Current of up to 2.5 A at 25 V enters a wet gel stack from this positive plate, in salt buffer with up to 20% alcohol. It lies in a plastic bed 130 x 171 mm and 0.8 mm deep, with 6 mm corners, must be free to grow there when 60 K warmer, and has its outer 3 mm covered by rubber, while at least 110 x 145 mm stays bare. From the middle of the bed's bottom, two sprung pins, 2.5 mm across, come from the rear at x = ±4.5 and z 16.3 and press with 1.2 N each on a face at y 91.5; the bed has a lane 18 mm wide toward them. Yearly need: 3,000.

An anode in salt water dissolves if it is steel, and bare titanium grows an insulating film. So I use titanium grade 2 with 2 µm of platinum.

The plate is 128 x 169 x 0.8 mm. It fills the bed's depth and leaves 1 mm all round, while the growth difference is about 0.2 mm. Under the rubber's 3 mm lap, 122 x 163 mm stays bare.

Contact is made on a tab of the same sheet, so no joint sits in the buffer. It is 16 mm wide, laser cut with the plate and bent up to 21.3 mm, which puts 5 mm of metal above the pins' centres. The inner bend radius is 1.6 mm, twice the thickness, to keep the titanium from cracking. The pins bend it with 2.4 N x 15.9 mm = 38 N mm, or 22 MPa. Its top corners are rounded to 2.5 mm for the hands that wash it.

CAD program (build123d, mm):

```python
"""Anode."""

from build123d import *

DRAFT = 1
STEEL = 1
PLATE_W, PLATE_L, PLATE_T, PLATE_R, TAB_Y, TAB_BEND, TAB_R = 128, 169, 0.8, 5, 91.5, 1.6, 2.5
ANODE_TABS = ([0], 16, 21.3)


def prism(width, length, z0, z1, radius=0, draft=DRAFT):
    """A drafted block, width x length at z0, that narrows toward z1."""
    with BuildPart() as p:
        with BuildSketch(Plane((0, 0, z0), x_dir=(1, 0, 0), z_dir=(0, 0, z1 - z0))):
            RectangleRounded(width, length, radius) if radius else Rectangle(width, length)
        extrude(amount=abs(z1 - z0), taper=draft)
    return p.part


def bent(points, thickness, width, inner=STEEL):
    """Sheet along the middle line points (y, z), bent at an inner radius."""
    with BuildPart() as p:
        with BuildSketch(Plane.YZ):
            with BuildLine():
                FilletPolyline(*points, radius=inner + thickness / 2)
            trace(line_width=thickness)
        extrude(amount=width / 2, both=True)
    return p.part


def electrode(places, width, height):
    """A plate with contact tabs bent up behind it."""
    y, z = TAB_Y - PLATE_T / 2, PLATE_T / 2
    with BuildPart() as p:
        add(prism(PLATE_W, PLATE_L, 0, PLATE_T, PLATE_R, 0))
        with Locations(*[(x, 0) for x in places]):
            add(bent([(PLATE_L / 2, z), (y, z), (y, height)], PLATE_T, width, TAB_BEND))
        fillet(p.edges().filter_by(Axis.Y).group_by(Axis.Z)[-1], TAB_R)
    return p.part


result = electrode(*ANODE_TABS)
```
